On the side of a robot's forearm, a flat cable spirals round a turning drum, so that it can follow the wrist by ±130°. Needed is the fixed housing round the spiral, which also carries the cable's two sockets. The datum is the forearm's flat side face, on the wrist axis.

- A 78 mm bearing seat in the face is free for its first 8 mm.
- Two M4 threads lie 44 mm behind the axis and 39 mm above and below it.
- The drum's barrel is 40 mm across and reaches 17.5 mm high. Its rim is 73 mm across, at 1.2 to 3 mm.
- The cable is 2 mm thick, 14 mm wide (two 7 mm tails, side by side) and 440 mm long between drum and wall. The wrist asks for 2.14 to 2.86 turns.
- Outside the spiral a slit rubber block, 8 mm square, grips the cable.
- Two sockets with M16 threads and 19 mm nuts face backwards, side by side. Under them the face has a recess, 14 mm deep and 80 mm high, from 52 to 106 mm behind the axis, which leaves room for the nuts' corners.
- A cover leaves 21 mm above the face.
- The cable slides on the wall without grease.
- 800 a year.

The cable's length sets the bore. Against a 74 mm wall, two turns take π × (72 + 68) = 440 mm, so the cable can unwind to 2.0 turns, safely below the 2.14 asked. The drum's rim also clears that wall by 0.5 mm.

Cup, cable exit, grommet pocket and socket frame are one acetal moulding, so the cable meets no joint between pieces. The cup's ceiling is at 18 mm, and 2 mm of lid bring it to 20, under the cover. Outer walls are 2.5 mm with 1° of draft. Inside, the wall between cup and frame is 2 mm at its foot, and those beside the exit and the grommet's pocket are 1.5 mm; the draft thickens them upwards. One core forms all the rooms, and a side pin forms each socket hole.

The exit is 3.5 mm wide and leads to the grommet's pocket. Behind it, an open frame 60 mm wide holds the sockets in 16.3 mm holes, 28 mm apart, so the nuts clear each other.

A thin spigot centres the cup in the bearing seat, and two 3 mm ears take the screws. The spigot stops short of the cable's exit.

The part in CadQuery (millimetres):

```python
"""Coil housing. A cup that is centred in the bearing's seat, with the cable's way out, and a frame for its sockets."""

import math
import cadquery as cq

CLEAR = {3: 3.4, 4: 4.5, 5: 5.5, 6: 6.6, 8: 9, 10: 11, 12: 13.5}
BEARING = (60, 78, 10)  # the wrist's bearing, 6812: bore, outside and width
FLAT_CABLE = (2, 7)
COIL_BORE = 74
COIL_WALL = 2.5
COIL_LID = 2
COIL_EAR = 3
MOULD_DRAFT = 1
COIL_ROUND = COIL_WALL / 2  # inside corners of the housing; outside, the lid's thickness more
COIL_FLOOR = 3
COIL_HIGH = 18
COIL_EXIT, COIL_GRIP, COIL_GRIP_AT = 230, 8, (35.5, -30)  # angle at which the cable leaves the wall; its grommet, from there
COIL_TAIL, COIL_TAIL_HALF, COIL_SOCKET_AT, COIL_THREAD = -96, 30, (14, 10), 16  # the frame that holds its two sockets
COIL_SCREWS = [(-44, -39), (-44, 39)]


def turned(profile):
    """A solid of revolution about Z from (radius, height) corners."""
    return cq.Workplane("XZ").polyline(profile).close().revolve(360, (0, 0, 0), (0, 1, 0))


def rounded_rect(w, h, r):
    return cq.Sketch().rect(w, h).vertices().fillet(r)


def lug(w, h, r, height, draft=MOULD_DRAFT):
    """A drafted pad that stands on the XY plane."""
    corner = max(r, height * math.tan(math.radians(draft)) + 1)
    return cq.Workplane("XY").placeSketch(rounded_rect(w, h, corner)).extrude(height, taper=draft)


def at_exit(body, u, v):
    """The body moved to the exit's side; the cable leaves along -v."""
    return body.translate((u, v, 0)).rotate((0, 0, 0), (0, 0, 1), COIL_EXIT)


LEAN, COIL_TOP = math.tan(math.radians(MOULD_DRAFT)), COIL_HIGH + COIL_LID


def domed(solid, radius):
    """The solid with the rim of its top rounded."""
    return solid.faces(">Z").edges().fillet(radius)


def coil_rooms():
    """What the mould's core forms in the housing: the cup, the inside of the frame, the cable's way out with its mouth, and the grommet's pocket."""
    bore, (out, along), t, way = COIL_BORE / 2, COIL_GRIP_AT, COIL_LID, FLAT_CABLE[0] + 1.5
    cup = turned([(0, -4), (bore + (COIL_FLOOR + 4) * LEAN, -4), (bore - (COIL_HIGH - COIL_FLOOR) * LEAN, COIL_HIGH), (0, COIL_HIGH)])
    edge, guide = COIL_WALL + COIL_ROUND, 2 * (t + COIL_ROUND) - 1
    # drawn small and grown, which rounds its corners
    frame = (
        cq.Workplane("XY")
        .placeSketch(rounded_rect(-COIL_TAIL - 2 * edge, 2 * (COIL_TAIL_HALF - edge), 1))
        .extrude(-1)
        .translate((COIL_TAIL / 2, 0, 0))
        .cut(cq.Workplane("XY").circle(bore + t + COIL_ROUND).extrude(-1))
    )
    for v, w, h in ((along / 2, way, -along), (along, COIL_GRIP, COIL_GRIP + guide)):
        wall = cq.Workplane("XY").placeSketch(rounded_rect(w + guide, h, 3)).extrude(-1)
        frame = frame.cut(at_exit(wall, out, v))
    inside = (
        frame.faces(">Z").wires().toPending()
        .offset2D(COIL_ROUND)
        .extrude(COIL_TOP, combine=False, taper=MOULD_DRAFT)
    )
    ways = [
        at_exit(lug(w, h, 1.7, COIL_HIGH), u, v)
        for u, v, w, h in ((out, along + 10, way, 40), (out - 5, -12, 10, 24), (out, along, COIL_GRIP, COIL_GRIP))
    ]
    return [inside, *[domed(room, COIL_ROUND) for room in (cup, *ways)]]


def socket_ways(reach):
    """The holes for power and encoder, level with their seats on the drafted wall."""
    side, high = COIL_SOCKET_AT
    lean = math.radians(MOULD_DRAFT)
    x, z = COIL_TAIL + high * math.sin(lean), high * math.cos(lean)
    return (
        cq.Workplane("YZ", origin=(x - reach, 0, z))
        .pushPoints([(-side, 0), (side, 0)])
        .circle((COIL_THREAD + 0.3) / 2)
        .extrude(reach + COIL_WALL + 1)
    )


r, spigot = COIL_BORE / 2 + COIL_WALL, BEARING[1] / 2 - 0.2
cup = domed(turned([(0, 0), (r, 0), (r - COIL_TOP * LEAN, COIL_TOP), (0, COIL_TOP)]), COIL_ROUND + COIL_LID)
tail = lug(-COIL_TAIL, 2 * COIL_TAIL_HALF, COIL_WALL + 2, COIL_TOP).translate((COIL_TAIL / 2, 0, 0))

# the spigot stops short of the way out
ring = (
    cq.Workplane("XZ")
    .polyline([(r - 4, 0), (r - 4, -3), (spigot, -3), (spigot, 0)])
    .close()
    .revolve(310, (0, 0, 0), (0, 1, 0))
    .rotate((0, 0, 0), (0, 0, 1), COIL_EXIT + 5)
)

# ears
ears = (
    cq.Workplane("XY")
    .pushPoints([(u, v - math.copysign(3, v)) for u, v in COIL_SCREWS])
    .placeSketch(rounded_rect(12, 17, 2))
    .extrude(COIL_EAR)
    .cut(cq.Workplane("XY").pushPoints(COIL_SCREWS).circle(CLEAR[4] / 2).extrude(COIL_EAR))
)

housing = cup.union(tail).union(ring).union(ears)
housing = (
    housing.edges("|X")
    .filter(lambda e: abs(e.Center().z - COIL_EAR) < 1e-4 and abs(e.Center().y) < COIL_TAIL_HALF)
    .fillet(COIL_ROUND)
)
for room in (*coil_rooms(), socket_ways(1)):
    housing = housing.cut(room)

result = housing
```
